Where a 5 mm round encoder lead leaves the top of a motor's cover, water must not enter along the lead or under the outlet that guides it. The outlet's foot is 28 × 11 mm with 3 mm corners, held by two M3 screws 9.8 mm to either side of the lead, and it sits 0.8 mm above the cover. Inside it is a cone round the lead, 8.0 mm wide at the foot and 7.0 mm wide 4 mm higher. The cover's hole is 5.3 mm.

The protection sought is IP55, on a body that gets hot in use. The plug is fitted after the lead is threaded. Quantity: 20,000 a year.

Tightening the outlet's two screws should seal both paths, so the flat seal and the lead's bush are one piece, moulded in NBR.

The flat part copies the outlet's foot, 28 × 11 mm, and is 1 mm thick, squeezed by a fifth in the 0.8 mm gap. Its two 3.4 mm holes let the screws through.

The bush is a cone from 8.2 to 7.2 mm, 4 mm high, 0.1 mm larger a side than the cone that receives it. As the outlet comes down, the taper presses the rubber inward. The hole is 4.7 mm for a 5 mm lead, which adds 0.15 mm a side. In all 0.25 mm is taken from a wall of 1.75 mm at the foot and 1.25 mm at the top, a seventh to a fifth. A straight bush of that size would have to be forced into its hole.

The part in build123d (millimetres):

```python
"""Outlet seal. A flat seal with a conical bush round the lead."""

from build123d import *

SEAL_T = 1
THREADS = {2: (0.4, 1.6, 2.2), 2.5: (0.45, 2.05, 2.7), 3: (0.5, 2.5, 3.4), 4: (0.7, 3.3, 4.5)}
LEAD_PINCH = 0.3
OUTLET_L = 28
OUTLET_W = 11
OUTLET_R = 3
OUTLET_SCREW_X = 9.8
ENCODER_LEAD_D = 5
BUSH_FOOT, BUSH_TOP, BUSH_H = 8.2, 7.2, 4
FROM_BASE = (Align.CENTER, Align.CENTER, Align.MIN)
OUTLET_SCREWS = [(-OUTLET_SCREW_X, 0), (OUTLET_SCREW_X, 0)]

with BuildPart() as seal:
    with BuildSketch():
        RectangleRounded(OUTLET_L, OUTLET_W, OUTLET_R)
    extrude(amount=SEAL_T)
    with Locations((0, 0, SEAL_T)):
        Cone(BUSH_FOOT / 2, BUSH_TOP / 2, BUSH_H, align=FROM_BASE)
    Hole((ENCODER_LEAD_D - LEAD_PINCH) / 2)
    with Locations(*OUTLET_SCREWS):
        Hole(THREADS[3][2] / 2)

result = seal.part
```
